- An arm slides up a 20 mm column. This part ends that travel at the column's top, through a rubber ring.
- Datum: the column's axis and top face, z = 0.
- Below: the top face, 19.2 mm across inside its chamfer. The rubber ring lies round the column, 21 mm inside with a 5 mm cord.
- Above: a journal's flat shoulder, 16 mm across, clamps the part down. The journal's 9.98 mm pilot passes through it.
- A head turns above, with its underside at z = 4. Other turning parts leave a radius of 22 mm free.
- Load: 4.2 kg flung up at 1 m/s, estimated at 3.6 kN upward on a circle of 26 mm.
- Dry indoor air.
- Quantity: 150 a year.

The blow comes from below on a 26 mm circle, and only the 16 mm shoulder above holds the part down. So it works as a disc bent over the shoulder's edge.

At 3.5 mm thick, the section round that edge has W = π x 16 x 3.5² / 6 = 103 mm³. The stress is 3.6 kN x 5 mm / 103 mm³ = 175 MPa, which drawn free-cutting steel carries. The thickness also leaves 0.5 mm under the turning head.

The ring is 31 mm across and spreads when squeezed. A 34 mm disc leaves it 1.5 mm a side for that, and stays inside the free radius of 22 mm.

The bore is 10.2 mm, loose on the pilot, because the disc needs no exact centring. It is turned from bar and faced on both sides, so that it clamps flat. The outer edges have 0.5 mm chamfers, and zinc keeps rust off.

The model, in OpenSCAD:

```openscad
// Lift stop. Ends the lift on the column itself, so that no blow goes through the head or its bearings.

$fn = 96;

LEAD_IN = 0.5;
PILOT_D = 10;
LIFT_STOP_D = 34;
LIFT_STOP_T = 3.5;
LIFT_STOP_BORE = PILOT_D + 0.2;
eps = 0.01;

module chamfered_disc(d, t, c) {
    r = d / 2;
    rotate_extrude()
        polygon([
            [0, 0],
            [r - c, 0],
            [r, c],
            [r, t - c],
            [r - c, t],
            [0, t]
        ]);
}

module lift_stop() {
    difference() {
        chamfered_disc(LIFT_STOP_D, LIFT_STOP_T, LEAD_IN);
        translate([0, 0, -eps])
            cylinder(d = LIFT_STOP_BORE, h = LIFT_STOP_T + 2 * eps);
    }
}

lift_stop();
```
